Design the hull of a pool robot, 60,000 a year, for chlorinated water and grit. Measure x back from the front axle, y from the middle, z from the pool floor, in mm. Pump suction fills it; 150 N lifts it full. It carries:
- motor unit: 3.5 screws, x 64/98, y ±129, z 34
- basket: foot 100 × 180 at x 192, door at z 28, inlet 42.4 × 131.4 inside at x 178, standing over the hull's intake
- shell: 2.9 screws at (100, ±151), (303, ±45), z 165
- each side, as (x, z): guard screws (27, 48), (48, 64), (25, 108); panel pegs (82, 80), (214, 68); arm screws x 243/260, z 33/68
- right: 16 mm journal at (34, 88)
- below: studded skirts from (35, ±128) to (258, ±83) and across x 247; 74 × 29 grids at (189, ±125)
- rear: drain flap, knobs at z 65
- float at (178, −120), z 150

A 74 mm brush turns at (−21, 36).

The hull is under suction, so any open hole lets water past the filter. I mould it in ABS as one tub with 3 mm walls, drawn upward, with slides for the side bosses and holes.

The intake has its own throat up to z 40. A closed sill round it rises to z 28, where the basket's door lands. Ramped guides lead the basket there with 0.7 mm of play. The pockets behind the floor grids have roofs and walls, again to keep water from passing the filter. Each roof still has two 3.4 × 9 mm slots for the grid's legs, which fill less than half of them, so a little leaks in there, and through the 0.75 mm gap round the drive journal.

Six windows, each 23 × 20 mm, drain the rear face under the flap, so the hull empties when it is lifted by the front. Eight 4.5 mm weep holes drain the floor and leak a little. The front is arched back round the brush.

The rear arms load the corners, so each corner has two inside posts with 14 mm deep screw holes. A flange round the top, 2.5 mm thick, takes the shell's four screws from below.

The part in build123d (millimetres):

```python
"""Chassis."""

from functools import cache
from math import acos, atan2, cos, degrees, hypot, pi, radians, sin, tan
from build123d import *

WALL = 2.5
DRAFT = 0.6
SLIP = 0.2  # play of moulded fits
SMALL, MEDIUM, LARGE = 2.9, 3.5, 4.2  # thread-forming screws
PILOT = {SMALL: 2.3, MEDIUM: 2.8, LARGE: 3.3}
CLEAR = {SMALL: 3.3, MEDIUM: 4.0, LARGE: 4.7}
BOSS = {SMALL: 6.6, MEDIUM: 7.6, LARGE: 8.8}
TRACK_PITCH = 10.18
FRONT_TEETH = 40
REAR_TEETH = 22
BELT, CLEAT = 2.4, 3.2
FRONT_R, REAR_R = (teeth * TRACK_PITCH / (2 * pi) for teeth in (FRONT_TEETH, REAR_TEETH))
FRONT_Z, REAR_Z = (r + BELT / 2 + CLEAT for r in (FRONT_R, REAR_R))
MODULE = 2
RING_TEETH = 53
PINION_TEETH = 14
CENTRES = MODULE * (RING_TEETH - PINION_TEETH) / 2
DRIVE_ANGLE = 29
DRIVE_X, DRIVE_Z = CENTRES * cos(radians(DRIVE_ANGLE)), FRONT_Z + CENTRES * sin(radians(DRIVE_ANGLE))
JOURNAL_D = 16
FLOOR, TUB_TOP, TUB_HALF, TUB_REAR, TUB_CORNER, TUB_WALL = 20, 165, 143, 287, 66, 3
TUB_FRONT = [(16, TUB_HALF, 5), (-6, 112, 60), (-17, 55, 150)]
TUB_ARCH = [(-30, 101), (17.5, 62, 28), (19, FLOOR, 4)]  # round the brush
DRAIN_FOOT, DRAIN_HEAD = (279, FLOOR), (TUB_REAR, 74)
RIB_FROM_X, RIB_FOOT, RIB_PITCH = 160, 80, 8.5
RIB_FLARE = [(RIB_FOOT, 3), (118, 5), (TUB_TOP - 1, 12)]  # height, depth
INTAKE_X, INTAKE_LONG, INTAKE_HALF, THROAT_TOP = 178, 37, 63, 40
GRID_X0, GRID_X1, GRID_Y0, GRID_Y1, POCKET_ROOF = 152, 226, 110.5, 139.5, 33
GRID_LEGS = (GRID_X0 + 4, GRID_X1 - 4)
SKIRT_FRONT, SKIRT_REAR, CROSS_SKIRT_X, CROSS_SKIRT_LONG = (35, 128), (258, 83), 247, 148
SKIRT_LONG = hypot(SKIRT_REAR[0] - SKIRT_FRONT[0], SKIRT_REAR[1] - SKIRT_FRONT[1])
STUD_D = 3.6
WEEP_HOLES = [(143, 74), (149, 84), (214, 67), (227, 67)]
FLAP_KNOBS = range(-70, 71, 28)
FLAP_KNOB_Z = 65
KNOB_HOLE = 4.8
GATE_X, GATE_RING, PRY_NOTCH = 137, 7, (3.5, 10, 1.8)
GUARD_TOWERS = [(34, -38), (48, -6), (46, 57)]
GUARD_SEAT = 157
PANEL_PEGS, PEG_D = [(82, 80), (214, 68)], 6
ARM_POSTS = (243, 260)
ARM_LEVELS = (33, 68)
ARM_PILOT = 14
SHELL_SCREWS = [(100, 151), (303, 45)]
DECK = (205, 0.0875)  # the rim's plane: its height over the front axle, and its rise to the rear
OPENING = [(-10, 0), (-7, 58), (0, 92), (18, 118), (48, 128), (100, 128), (165, 125), (220, 117), (253, 103), (268, 78), (274, 48), (277, 0)]
SHELL_WALL = 3
RIM_WIDE = 6
RIM_FALL = 2.2
SHELL_ROWS = [  # from the hem up to the brow: a plane, and how far the skin stands outside each point of the opening
    ((88, 0.17), [43, 43, 44, 50, 55, 57, 58, 59, 58, 55, 53, 52]),
    ((135, 0.15), [30, 31, 33, 40, 43, 44, 44, 44, 43, 37, 35, 34]),
    ((175, 0.148), [15.5, 16.5, 17.6, 20.3, 21.5, 21.3, 21.3, 20.4, 19, 14.5, 12.5, 11.5]),
    ((179, 0.148), [14, 15, 16, 18, 20, 20.5, 20.3, 18, 16, 12, 10, 9])]
BOX_FEET, FOOT_Z = [(x, s * 129) for x in (64, 98) for s in (-1, 1)], 34
FLOAT_FOOT = 150
FLOAT_POST = 12
FLOAT_GRIP = 22
SIDE_FLOAT = (178, -120)
BASKET_X = 192
BASKET_LONG = 106
BASKET_HALF = 93
BASKET_TAPER = 1.2
DOOR_Z = 28
CAGE_FOOT = 30
CAGE_TOP = 176
GUIDE_PLAY = 0.7
GUIDE_FLARE = 16
GUIDE_TOP = 64


def lean(height, draft=DRAFT):
    return abs(height) * tan(radians(draft))


def rect(x0, x1, y0, y1, r=0):
    return [(x0, y0, r), (x1, y0, r), (x1, y1, r), (x0, y1, r)]


def both(half):
    """A whole outline from the corners of its +y half."""
    return [*half, *((p[0], -p[1], *p[2:]) for p in half[::-1] if p[1])]


def pairs(*places):
    return [(x, s * y) for x, y in places for s in (-1, 1)]


def polar(r, angle):
    return r * cos(radians(angle)), r * sin(radians(angle))


def outline(corners, grow=0.0):
    """A closed wire through corners (x, y) or (x, y, radius), moved outward by grow."""
    spots = [Vector(*c[:2]) for c in corners]
    turn = 1 if sum(a.cross(b).Z for a, b in zip(spots, spots[1:] + spots[:1])) > 0 else -1
    rounds = []
    for k, p in enumerate(spots):
        u, v = (p - spots[k - 1]).normalized(), (spots[(k + 1) % len(spots)] - p).normalized()
        p = p + Vector(u.Y + v.Y, -u.X - v.X) * (turn * grow / (1 + u.dot(v)))
        r = corners[k][2] if len(corners[k]) > 2 else 0
        r = r and max(r + (grow if turn * u.cross(v).Z > 0 else -grow), 0.4)
        half = acos(min(u.dot(v), 1)) / 2
        rounds.append((p - u * (r * tan(half)), r and p + (v - u).normalized() * (r / cos(half) - r), p + v * (r * tan(half))))
    edges = []
    for (a, mid, b), after in zip(rounds, rounds[1:] + rounds[:1]):
        edges += [Edge.make_three_point_arc(a, mid, b)] if isinstance(mid, Vector) else []
        edges.append(Edge.make_line(b, after[0]))
    return Wire(edges)


def sketch(corners, at=0.0, grow=0.0, on=Plane.XY):
    """The face inside these corners, looking along the plane's normal."""
    face = Face(outline(corners, grow))
    return on.offset(at) * (face if face.normal_at().Z > 0 else -face)


def block(corners, start, end, draft=DRAFT, grow=0.0, on=Plane.XY):
    """The outline at start, drawn to end and narrowing on its way by the draft."""
    way = on.z_dir * (1 if end > start else -1)
    solid = Solid.extrude(sketch(corners, start, grow, on), way * abs(end - start))
    if not draft:
        return solid
    sides = [f for f in solid.faces() if abs(f.normal_at().dot(way)) < 0.5]
    return solid.draft(sides, Plane(on.offset(start).origin, z_dir=way), draft)


def across(corners, y0=-250, y1=250, grow=0.0):
    """A side profile (x, z), drawn from y0 to y1."""
    return block(corners, -y0, -y1, 0, grow, Plane.XZ)


def slab(x0, x1, y0, y1, z0, z1):
    return Solid.make_box(abs(x1 - x0), abs(y1 - y0), abs(z1 - z0), Plane((min(x0, x1), min(y0, y1), min(z0, z1))))


def peg(x, y, start, end, d, draft=DRAFT, on=Plane.XY):
    """A round of diameter d at start that narrows toward end by the draft."""
    at = Plane(on.from_local_coords((x, y, start)), x_dir=on.x_dir, z_dir=on.z_dir * (1 if end > start else -1))
    long = abs(end - start)
    return Solid.make_cone(d / 2, d / 2 - lean(long, draft), long, at) if draft else Solid.make_cylinder(d / 2, long, at)


def hole(x, y, start, end, d, on=Plane.XY):
    return peg(x, y, start, end, d, 0, on)


def boss(x, y, tip, root, screw):
    return peg(x, y, tip, root, BOSS[screw], -DRAFT)


def pilot(x, y, mouth, end, screw):
    """A screw's core hole, with its lead-in."""
    way = 1 if end > mouth else -1
    return peg(x, y, mouth, end, PILOT[screw] + 0.1, 0.55).fuse(peg(x, y, mouth, mouth + way * 0.6, PILOT[screw] + 0.8, 40))


def rib(a, b, root, tip, thick):
    """A straight rib from a to b, of that thickness at its tip."""
    n = (Vector(*b) - Vector(*a)).normalized().cross(Vector(0, 0, thick / 2))
    return block([(p[0] + s * n.X, p[1] + s * n.Y) for p, s in ((a, 1), (b, 1), (b, -1), (a, -1))], tip, root, -DRAFT)


def flipped(solid):
    return solid.mirror(Plane.XZ)


def cut(*tools):
    add(list(tools), mode=Mode.SUBTRACT)


def common(a, b):
    return max((a & b).solids(), key=lambda solid: solid.volume)


def ring(half, plane, like, drop=0.0):
    """A smooth closed section through the points of its +y half, lifted onto a plane, and spaced as the outline like."""
    model = both(like[::-1])
    run = [0.0]
    for a, b in zip(model, model[1:] + model[:1]):
        run.append(run[-1] + hypot(b[0] - a[0], b[1] - a[1]))
    spots = [Vector(x, y, plane[0] + plane[1] * x - drop) for x, y in both(half[::-1])]
    across_rear = Vector(0, half[-2][1] / run[1], 0)
    return Wire([Edge.make_spline(spots, [across_rear] * 2, periodic=True, parameters=run, scale=False)])


def skinned(*bands):
    """One solid from bands of sections; each band is smooth, and meets the next in a crease."""
    lofts = [Solid.make_loft(list(band)) for band in bands]
    skins = [f for solid in lofts for f in solid.faces() if len(f.edges()) > 1]
    solid = Solid(Shell([*skins, Face(bands[0][0]), Face(bands[-1][-1])]))
    return solid.fix() if solid.volume > 0 and solid.is_valid else Solid(Shell(solid.faces())).fix()


def opening(out, plane=DECK, drop=0.0):
    """The shell's opening, widened by out (one size, or one for each point)."""
    spots, half = [Vector(*p) for p in both(OPENING)], []
    for k, far in enumerate(out if isinstance(out, list) else [out] * len(OPENING)):
        back, ahead = spots[k] - spots[k - 1], spots[k + 1] - spots[k]
        along = (back.normalized() * ahead.length + ahead.normalized() * back.length).normalized()
        half.append((spots[k].X - along.Y * far, spots[k].Y + along.X * far if OPENING[k][1] else 0))
    return ring(half, plane, OPENING, drop)


@cache
def shell_body(inset=0.0):
    """The shell's outer form, or the room that lies inset under its skin."""
    *rows, brow = [opening([d - inset * steep for d in out], plane) for (plane, out), steep in zip(SHELL_ROWS, (1.03, 1.08, 1.2, 1.2))]
    if inset:
        return skinned(rows, [rows[-1], brow], [brow, opening(RIM_WIDE + 2 - inset * 1.3, drop=WALL + min(inset, SHELL_WALL) * WALL / SHELL_WALL)])
    edge, lip, seat = opening(RIM_WIDE, drop=RIM_FALL), opening(0), opening(-0.3, drop=WALL)
    return skinned(rows, [rows[-1], brow], [brow, edge], [edge, lip], [lip, seat])


@cache
def tub(grow=0.0):
    plan = both([*TUB_FRONT[::-1], (TUB_REAR, TUB_HALF, TUB_CORNER)])
    rise = (DRAIN_HEAD[0] - DRAIN_FOOT[0]) / (DRAIN_HEAD[1] - DRAIN_FOOT[1])
    side = [*TUB_ARCH, (*DRAIN_FOOT, 10), (DRAIN_FOOT[0] + rise * (200 - FLOOR), 200), (TUB_ARCH[0][0], 200)]
    return common(block(plan, FLOOR - 5, TUB_TOP + (2 if grow < 0 else 0), -DRAFT, grow - lean(5)), across(side, grow=grow))


def skirt_place(side):
    (x0, y0), (x1, y1) = SKIRT_FRONT, SKIRT_REAR
    return Location(((x0 + x1) / 2, side * (y0 + y1) / 2, FLOOR), (0, 0, side * degrees(atan2(y1 - y0, x1 - x0)) + (0 if side > 0 else 180)))


CROSS_SKIRT_PLACE = Location((CROSS_SKIRT_X, 0, FLOOR), (0, 0, 90))


def stud_places(long):
    count = round(long / 38)
    return [(long / 2 - 8) * (2 * k / (count - 1) - 1) for k in range(count)]


def rib_places():
    """Foot and outward direction of each rib on the left and right sides, round the corners and across the rear."""
    cx, cy = TUB_REAR - TUB_CORNER, TUB_HALF - TUB_CORNER
    half = [(RIB_FROM_X + k * RIB_PITCH, TUB_HALF, 90) for k in range(int((cx - RIB_FROM_X) / RIB_PITCH) + 1)]
    half += [(cx + polar(TUB_CORNER, a)[0], cy + polar(TUB_CORNER, a)[1], a) for a in range(86, 0, -7)]
    half += [(TUB_REAR, y, 0) for y in ((k + 0.5) * RIB_PITCH for k in range(9))]
    return [(x, s * y, s * a) for x, y, a in half for s in (-1, 1)]


GUARD_SCREWS = [(polar(r, a)[0], FRONT_Z + polar(r, a)[1]) for r, a in GUARD_TOWERS]
ARM_SCREWS = [(x, z) for x in ARM_POSTS for z in ARM_LEVELS]


def corner_side(x):
    """The outer face of the tub's rear corner."""
    return TUB_HALF - TUB_CORNER + (TUB_CORNER ** 2 - (x - TUB_REAR + TUB_CORNER) ** 2) ** 0.5


def guard_bosses():
    """On the left wall: the bosses that a guard is pegged on and screwed to."""
    return [FLAT * boss(x, z, GUARD_SEAT, TUB_HALF - 1, MEDIUM) for x, z in GUARD_SCREWS]


def arm_posts():
    """Inside the left rear corner: the posts that an arm is screwed to."""
    half, top = BOSS[MEDIUM] / 2, ARM_LEVELS[1] + BOSS[MEDIUM] / 2
    posts = [block(rect(x - half, x + half, -TUB_HALF, ARM_PILOT + 1.5 - corner_side(x), 2), top, FLOOR + 1, -DRAFT) for x in ARM_POSTS]
    return [common(post, tub(-TUB_WALL / 2)) for post in posts]


def side_cores(side, out=TUB_HALF + 20):
    """Holes in a side wall: the panel's pegs, the pilots of guard and arm, the hollows of the arm's posts, and on the right the drive pinion's way."""
    low, high = ARM_LEVELS
    cores = [peg(x, z, TUB_HALF - 4, out, PEG_D + SLIP / 2, -DRAFT) for x, z in PANEL_PEGS] + [peg(x, z, TUB_HALF - 1, out, PILOT[MEDIUM] - 0.1, -DRAFT) for x, z in GUARD_SCREWS]
    cores += [peg(x, z, GUARD_SEAT - 0.6, out, PILOT[MEDIUM] + 0.3, -3) for x, z in GUARD_SCREWS]
    cores += [peg(x, z, corner_side(x) - ARM_PILOT, out, PILOT[MEDIUM] - 0.1, -DRAFT) for x, z in ARM_SCREWS]
    hollows = ((FLOOR + TUB_WALL, low - 4), (low + 4, high - 4))
    cores += [block(rect(x - 1.5, x + 1.5, *hollow, 1), corner_side(x) - ARM_PILOT + 1, out, -DRAFT) for x in ARM_POSTS for hollow in hollows]
    cores += [hole(DRIVE_X, DRIVE_Z, TUB_HALF - 4, out, JOURNAL_D + 1.5)] * (side > 0)
    return [FLAT * core if side < 0 else flipped(FLAT * core) for core in cores]


def drain_openings(x0=270, x1=300):
    windows = [block(rect(y - 11.5, y + 11.5, 34, 54, 2), x0, x1, -DRAFT, on=Plane.YZ) for y in range(-65, 66, 26)]
    return windows + [hole(y, FLAP_KNOB_Z, x0, x1, KNOB_HOLE, Plane.YZ) for y in FLAP_KNOBS]


INTAKE = rect(INTAKE_X - INTAKE_LONG / 2, INTAKE_X + INTAKE_LONG / 2, -INTAKE_HALF, INTAKE_HALF, 3)


def intake(grow=0.0):
    return block(INTAKE, FLOOR - (0 if grow else 1), THROAT_TOP, 2, grow)


def basket_seat():
    """A closed sill round the throat, on which the basket's door stands, two pads behind it, and ramps that lead it there."""
    inner, x, y = FLOOR + TUB_WALL, BASKET_LONG / 2 - CAGE_LEAN + GUIDE_PLAY, BASKET_HALF - CAGE_LEAN + GUIDE_PLAY
    sill = block(INTAKE, inner, DOOR_Z, DRAFT, 7).cut(block(INTAKE, inner, DOOR_Z, -DRAFT, 5))
    slope = across([(0, inner), (GUIDE_FLARE + 2, inner), (GUIDE_FLARE + 1.5, GUIDE_TOP), (GUIDE_FLARE, GUIDE_TOP), (0.3, CAGE_FOOT + 4)])
    ramp = common(slope, rib((-1, 0), (GUIDE_FLARE + 3, 0), inner, GUIDE_TOP, 1.4))
    places = [(s * x, v, 90 - 90 * s) for s, v in pairs((-1, 35), (1, 35))] + [(u, s * y, 90 * s) for u in (-36, 36) for s in (-1, 1)]
    return [sill, *(rib((u - 5, v), (u + 5, v), inner, DOOR_Z, 2) for u, v in DOOR_PADS), *(Location((BASKET_X + u, v, 0), (0, 0, a)) * ramp for u, v, a in places)]


def float_post(x, y, root, shoulder):
    """A staggered cross that a float is pushed onto, down to a shoulder that runs this far along y."""
    half, top = FLOAT_POST / 2 - 0.2, FLOAT_FOOT + FLOAT_GRIP
    arms = [rib((x, y + s * 2.4), (x + s * (half - 0.6), y + s * 2.4), root, top, 1) for s in (-1, 1)]
    return rib((x, y - half), (x, y + half), root, top, 1).fuse(*arms, rib((x, y + shoulder[0]), (x, y + shoulder[1]), root, FLOAT_FOOT, 1 + 2 * lean(FLOAT_GRIP)))


def grid_pockets(grow=0.0):
    """The closed boxes behind the two grids: open to the hull, they would let the pump draw past the filter."""
    pocket = block(rect(GRID_X0, GRID_X1, GRID_Y0, GRID_Y1, 1), FLOOR, POCKET_ROOF + grow, DRAFT, grow)
    return [pocket, flipped(pocket)]


GRID_Y = (GRID_Y0 + GRID_Y1) / 2
DOOR_PADS = pairs((BASKET_X + 42, 50))


def side_ribs():
    flare = [Wire.make_polygon([(0, -half - 0.15, z), (deep, -half, z), (deep, half, z), (0, half + 0.15, z)]) for z, deep in RIB_FLARE for half in [0.6 + lean(z - RIB_FOOT)]]
    first = Solid.make_loft(flare)
    return [Location((x, y, 0), (0, 0, a)) * first for x, y, a in rib_places()]


def brush_ribs():
    """Ribs under the arch that shelters the brush."""
    arch, ribs = across([(10, 71.5), (-16, 80.5, 4), (-16.3, 100), (10, 100)]).cut(tub(-TUB_WALL / 2)), []
    for y in ((k + 0.5) * RIB_PITCH for k in range(13)):
        front = max(-15.6, -15.6 + (y - 45) * 0.2)
        ribs.append(common(arch, block(rect(front, 30, y - 0.7, y + 0.7), 70, 101, -DRAFT)))
    return ribs + [flipped(r) for r in ribs]


def stud_holes():
    strips = ((skirt_place(-1), SKIRT_LONG), (skirt_place(1), SKIRT_LONG), (CROSS_SKIRT_PLACE, CROSS_SKIRT_LONG))
    return [place * hole(x, 0, -1, TUB_WALL + 1, STUD_D + SLIP) for place, long in strips for x in stud_places(long)]


FLAT = Plane.XZ.location
CAGE_HIGH = CAGE_TOP - CAGE_FOOT
CAGE_LEAN = lean(CAGE_HIGH, BASKET_TAPER)

inner = FLOOR + TUB_WALL
with BuildPart() as chassis:
    add(tub())
    add(common(slab(-60, 340, -190, 190, TUB_TOP - WALL, TUB_TOP), shell_body(SHELL_WALL + SLIP)))
    cut(tub(-TUB_WALL))
    # intake throat and grid pockets; seats of the motor unit, the basket, a float, the guards and the arms
    add([intake(WALL), *grid_pockets(WALL), *(boss(x, y, FOOT_Z, inner, MEDIUM) for x, y in BOX_FEET)])
    chamfer([e for e in chassis.edges() if abs(e.center().Z - THROAT_TOP) < 0.01 and e.bounding_box().size.Z < 0.01 and abs(e.center().Y) < INTAKE_HALF + WALL], 1)
    add([*basket_seat(), float_post(*SIDE_FLOAT, POCKET_ROOF + WALL, (-TUB_HALF + 1.2 - SIDE_FLOAT[1], 10))])
    add([side for left in guard_bosses() + arm_posts() for side in (left, flipped(left))])
    cut(intake(), *grid_pockets(), *(pilot(x, y, FOOT_Z, inner, MEDIUM) for x, y in BOX_FEET))
    cut(*stud_holes(), *(hole(x, y, FLOOR - 1, inner + 1, 4.5) for x, y in pairs(*WEEP_HOLES)), *drain_openings(),
        *(slab(x - 1.7, x + 1.7, s * (GRID_Y - 4.5), s * (GRID_Y + 4.5), POCKET_ROOF - 1, POCKET_ROOF + 4) for x in GRID_LEGS for s in (-1, 1)),
        *(hole(x, y, TUB_TOP - WALL - 1, TUB_TOP + 1, CLEAR[SMALL]) for x, y in pairs(*SHELL_SCREWS)), *side_cores(-1), *side_cores(1))
    # a notch for prising out each grid, and the ring round the gate
    long, wide, deep = PRY_NOTCH
    cut(*(slab(GRID_X1 - 1, GRID_X1 + long, s * GRID_Y - wide / 2, s * GRID_Y + wide / 2, FLOOR - 1, FLOOR + deep) for s in (-1, 1)),
        hole(GATE_X, 0, FLOOR - 1, FLOOR + 0.5, GATE_RING + 1).cut(hole(GATE_X, 0, FLOOR - 2, FLOOR + 1, GATE_RING - 1)))
    add(side_ribs() + brush_ribs())

result = chassis.part
```
